The first segment of a prosthetic middle finger turns on the hand's knuckle and carries the fingertip segment 44 mm further on. Both neighbours are tongues 9 mm wide, on 3 mm pins that must not turn in this part; the pins' heads are 4.4 mm across and their screws' heads 4 mm. The knuckle's tongue reaches 11.5 mm from its axis at the upper front. A 2 mm link passes inside from one tongue to the other. The return spring at the front pin rests its rear leg, of 0.6 mm wire, against the inside of this segment's back, 11 mm behind that pin and 4.5 mm above the line of the pins. A 2.5 mm cross pin pulls the finger shut: it acts 11 mm ahead of the knuckle and 8 mm below, and must be free to run to 19 mm ahead and 5.5 mm below when a knock folds the finger. The segment bears 245 N hung 36 mm from the knuckle, which puts 830 N on the cross pin. It may be 15 mm wide. 200 a year.

A link has to run inside and the outside has to look like a finger, so the segment is a channel open toward the palm. Thin walls with a curved skin suit investment casting, and A356 flows well; only the pivots are reamed afterwards, in line.

It is 14 mm wide at the forks, over a channel of 9.4 mm. Shallow counterbores 4.8 mm in diameter seat the pin heads and leave 2 mm lands, reamed under size so that the pins grip. The knuckle's tongue would strike the back, so the back is open from the rear end to 18 mm ahead of the knuckle, and again at the front fork, from 7 mm behind its pin, which leaves the spring's leg a roof to bear on.

The cross pin runs in a 2.8 mm slot with a lug of 4 mm radius round its loaded end, which leaves 2.6 mm of metal. Across two cheeks about 2 mm thick, 830 N presses the slot with some 83 MPa. That lug is the weak spot, and I want the castings heat treated to T6 before it is tested.

The part in CadQuery (millimetres):

```python
"""Long proximal segment."""

import math
import cadquery as cq

FINGER_W = 14
FORK_W = 9.4
EAR_R = 4.3
ROOF, ROOF_R = 4.8, 3.8  # inside of the proximal segment's channel
DRIVE_PIN, SLOT_END = (11, -8), (19, -5.5)  # a knock folds the straight finger by up to 44 deg along this slot
SLOT_W = 2.8
LUG_R = 4
PIVOT_D = 3
TIGHT = 0.02
JOURNAL_D = PIVOT_D - 0.01
HEAD_SEAT = 6.7
HEAD_SEAT_D = 4.8


def polar(radius, angle, centre=(0, 0)):
    return (centre[0] + radius * math.cos(math.radians(angle)), centre[1] + radius * math.sin(math.radians(angle)))


def bearing(start, end):
    return math.degrees(math.atan2(end[1] - start[1], end[0] - start[0]))


def belt(*wheels):
    """The outline of a belt laid anticlockwise round circles (x, z, radius); a negative radius is a hollow."""
    spans = [bearing(a, b) - math.degrees(math.asin((b[2] - a[2]) / math.dist(a[:2], b[:2]))) for a, b in zip(wheels, wheels[1:] + wheels[:1])]
    outline = cq.Workplane("XZ").moveTo(*polar(wheels[-1][2], spans[-1] - 90, wheels[-1]))
    for k, w in enumerate(wheels):
        outline = outline.lineTo(*polar(w[2], spans[k - 1] - 90, w))
        outline = outline.tangentArcPoint(polar(w[2], spans[k] - 90, w), relative=False)
    return outline.close()


def rim_point(x, width, back, angle):
    across, up = polar(1, angle)
    mid = 0.6
    power, high = (2.5, back - mid) if up >= 0 else (5, -20 - mid)  # 2 is round, 5 nearly square
    across, rise = math.copysign(abs(across) ** (2 / power), across), round(abs(up), 9) ** (2 / power)
    return cq.Vector(x, width / 2 * across, mid + high * rise)


def rim(x, width, back):
    """The outline of a station, as an upper and a lower spline."""
    edges = []
    for start, way in ((0, 1), (180, -1)):
        fine = [rim_point(x, width, back, start + k) for k in range(181)]
        run = [0]
        for a, b in zip(fine, fine[1:]):
            run.append(run[-1] + (b - a).Length)
        points = [fine[0]]
        for k in range(1, 12):
            s = run[-1] * k / 12
            i = sum(r <= s for r in run) - 1
            points.append(fine[i] + (fine[i + 1] - fine[i]) * ((s - run[i]) / (run[i + 1] - run[i])))
        points.append(fine[-1])
        ends = [cq.Vector(0, 0, sign * run[-1] / 12) for sign in (way, -way)]
        edges.append(cq.Edge.makeSpline(points, tangents=ends, parameters=list(range(13)), scale=False))
    return cq.Wire.assembleEdges(edges)


def smooth(table, steps, count):
    """Lines at even steps on curves that pass through the table's lines and never overshoot them."""
    rates = [[(v - u) / h for u, v in zip(a, b)] for a, b, h in zip(table, table[1:], steps)]
    slopes = [rates[0], *([2 * p * q / (p + q) if p * q > 0 else 0 for p, q in zip(a, b)] for a, b in zip(rates, rates[1:])), rates[-1]]
    lines = []
    for i in range(count):
        s, k = i * sum(steps) / (count - 1), 0
        while k < len(steps) - 1 and s > steps[k]:
            s, k = s - steps[k], k + 1
        t, h = s / steps[k], steps[k]
        weights = ((1 + 2 * t) * (1 - t) ** 2, t * t * (3 - 2 * t), t * (1 - t) ** 2 * h, t * t * (t - 1) * h)
        lines.append([sum(w * v for w, v in zip(weights, column)) for column in zip(table[k], table[k + 1], slopes[k], slopes[k + 1])])
    return lines


def skin(stations, count):
    steps = [math.hypot(b[0] - a[0], max(abs(b[1] - a[1]) / 2, abs(b[2] - a[2]))) for a, b in zip(stations, stations[1:])]
    return cq.Workplane(obj=cq.Solid.makeLoft([rim(*line) for line in smooth(stations, steps, count)]))


def proximal_body(length):
    """The outside of a proximal segment, with its counterbores and its slot."""
    stations = [(-5, FINGER_W, 5.7), (5, FINGER_W, 6.4), (0.55 * length, 12.8, 6.6), (length - 8, 13.8, 6.6), (length + 5, FINGER_W, 5.8)]
    profile = belt(
        (0, 0, EAR_R), (2.6, -8.4, -4), (*DRIVE_PIN, LUG_R), (*SLOT_END, 4.2),
        (length - 6, -10.1, -6), (length, 0, EAR_R), (length - 9, 5, 3), (9, 5, 3),
    ).extrude(FINGER_W, both=True)
    slot = belt((*DRIVE_PIN, SLOT_W / 2), (*SLOT_END, SLOT_W / 2)).extrude(FINGER_W, both=True)
    seats = (
        cq.Workplane("XZ")
        .workplane(offset=HEAD_SEAT)
        .pushPoints([(0, 0), (length, 0)])
        .circle(HEAD_SEAT_D / 2)
        .extrude(2)
    )
    return skin(stations, count=7).intersect(profile).cut(slot).cut(seats).cut(seats.mirror("XZ"))


def proximal_channel(length):
    """The room in a proximal segment: open to the palm, and through its back at both forks."""
    channel = (
        cq.Workplane("YZ", origin=(-8, 0, ROOF - 20))
        .rect(FORK_W, 40)
        .extrude(length + 16)
        .edges("|X")
        .fillet(ROOF_R)
    )
    notch = 0.41 * length
    near = (
        cq.Workplane("XY", origin=(-8, 0, -1))
        .box(notch + 8, FORK_W, 10, centered=(False, True, False))
        .edges("|Z and >X")
        .fillet(3.5)
    )
    far = (
        cq.Workplane("XY", origin=(length - 7, 0, -1))
        .box(15, FORK_W, 10, centered=(False, True, False))
        .edges("|Z and <X")
        .fillet(1)
    )
    return channel.union(near).union(far)


length = 44

pivots = (
    cq.Workplane("XZ")
    .pushPoints([(0, 0), (length, 0)])
    .circle((JOURNAL_D - TIGHT) / 2)
    .extrude(FINGER_W, both=True)
)

result = proximal_body(length).cut(proximal_channel(length)).cut(pivots)
```
